In a changeover relay this piece holds the normally closed contact and leads its 10 A to the board. Heights count from the base's floor and offsets from the middle of its slot, which is 8.55 x 0.5 mm and 7.0 mm high: the contact rivet, with a 2 mm shank, sits at height 17.6 with its seat 0.57 mm forward, and takes 0.19 N. A moving card, 1.9 x 1.1 mm, crosses the slot's plane at height 12.8 without touching. The pin, for a 1.3 mm hole, lies 3.75 mm off the centre line, on the left seen from the contact's side, and ends 5.7 mm below the floor; the cover's ceiling is at 22 mm. The contact's position must be adjustable once on each relay, and 2,000,000 pieces are needed a year.

Ten amperes and one adjustment by bending both favour soft copper. The carrier is a 0.5 mm stamping with only its pin tinned.

The pin is 1.0 x 0.5 mm. Over its 5.7 mm it has about 0.2 milliohm, so 10² x 0.0002 = 0.02 W. A shoulder on the floor sets the height, and a barb on each edge bites 0.125 mm into the slot.

The plate is 8.5 mm wide and 21.4 mm high, which leaves a free top to bend when the contact is set. A window of 6 x 4.4 mm lets the card through with more than 1.6 mm all round. The two strips beside it still have 2 x 1.25 x 0.5 = 1.25 mm², more than the pin.

The contact's seat is embossed 0.32 mm forward out of the plate, so a stock rivet reaches the right plane without a spacer. Its hole is 2.1 mm, because the shank's own size, 2.0 mm, would leave the rivet no play to enter; the shank fills it when it is set.

The model, in FreeCAD:

```python
"""NC carrier, lying on its back.

y is the height, counted from 1.9 mm below the base's floor (FLOOR_TOP);
z = 0 is the plate's back face, 0.25 mm behind the middle of the slot.
"""

from math import radians, tan

import FreeCAD as App
import Part
from FreeCAD import Vector

PIN_W = 1.0
PIN_T = 0.5
PIN_L = 3.8
PIN_ROW = 3.75
PITCH = 3.5
COM_X = 8.7
NC_X = COM_X - PITCH
BARB = 0.15
BARB_L = 0.6
BARB_Z = 3.7
FLOOR_TOP = 1.9
CARD_Z = 14.7
PLATE_W, PLATE_TOP, CORNER_R, CONTACT_Z, EMBOSS_D = 8.5, 23.3, 0.3, 19.5, 3.4
BLADE_T = 0.12
BLADE_LEAN = 1
KINK_Z = 10.6
HEAD_H = 1.2
SHANK_D = 2
RIVET_PLAY = 0.1  # the hole is this much wider than the shank, which fills it when it is set
NC_WINDOW = 6, 4.4  # the card passes the NC carrier without touching it
BLADE_X, LEAN = COM_X - PIN_T / 2, tan(radians(BLADE_LEAN))
CONTACT_X = BLADE_X - BLADE_T / 2 - (CONTACT_Z - KINK_Z) * LEAN
NC_FACE = CONTACT_X - BLADE_T / 2 - 2 * HEAD_H  # the front of the emboss that carries the fixed contact
NC_EMBOSS = NC_FACE - NC_X - PIN_T / 2


def both_sides(half):
    """An outline from its right half, listed from the bottom up. A corner is (x, y) or (x, y, radius)."""
    return half + [(-x, *rest) for x, *rest in reversed(half)]


def pin_tail(x):
    """The pointed pin under a terminal, from left to right."""
    left, right, point = x - PIN_W / 2, x + PIN_W / 2, 0.25
    return [(left, 2 * point - PIN_L), (left + point, -PIN_L), (right - point, -PIN_L), (right, 2 * point - PIN_L)]


def barb(x, back, side=1, way=1, height=BARB, length=BARB_L):
    """A barb on the edge at x, from the bottom up. Its part is pressed in downward (1) or upward (-1)."""
    return [(x, back - way * length), (x + side * height, back), (x, back)][::way]


def terminal_outline(top, side):
    """A plate with a barb on each edge, and a pin below, flush with its right (1) or left (-1) edge."""
    edge = PLATE_W / 2
    corners = [(-edge, FLOOR_TOP, CORNER_R), (PIN_ROW - PIN_W / 2, FLOOR_TOP), *pin_tail(PIN_ROW),
               *both_sides([*barb(edge, BARB_Z), (edge, top, CORNER_R)])]
    return [(side * x, *rest) for x, *rest in corners[::side]]


NC_CARRIER = terminal_outline(PLATE_TOP, -1)


def plate(corners):
    points = [Vector(x, y, 0) for x, y, *radius in corners]
    body = Part.Face(Part.makePolygon(points + points[:1])).extrude(Vector(0, 0, PIN_T))
    for x, y, *radius in corners:
        if radius:
            middle = Vector(x, y, PIN_T / 2)
            corner = min(body.Edges, key=lambda edge: edge.CenterOfMass.distanceToPoint(middle))
            body = body.makeFillet(radius[0], [corner])
    return body


def embossed(corners, height):
    """A carrier whose contact stands on a cone."""
    cone = Part.makeCone(EMBOSS_D / 2 + height, EMBOSS_D / 2, height, Vector(0, CONTACT_Z, 0))
    hole = Part.makeCylinder((SHANK_D + RIVET_PLAY) / 2, PIN_T, Vector(0, CONTACT_Z, height))
    return plate(corners).fuse(cone.translated(Vector(0, 0, PIN_T))).cut(cone).cut(hole)


width, height = NC_WINDOW
window = Part.makeBox(width, height, PIN_T, Vector(-width / 2, CARD_Z - height / 2, 0))
uprights = [edge for edge in window.Edges if abs(edge.tangentAt(edge.FirstParameter).z) > 0.9]
window = window.makeFillet(CORNER_R, uprights)

result = embossed(NC_CARRIER, NC_EMBOSS).cut(window).removeSplitter()
Part.show(result)
```
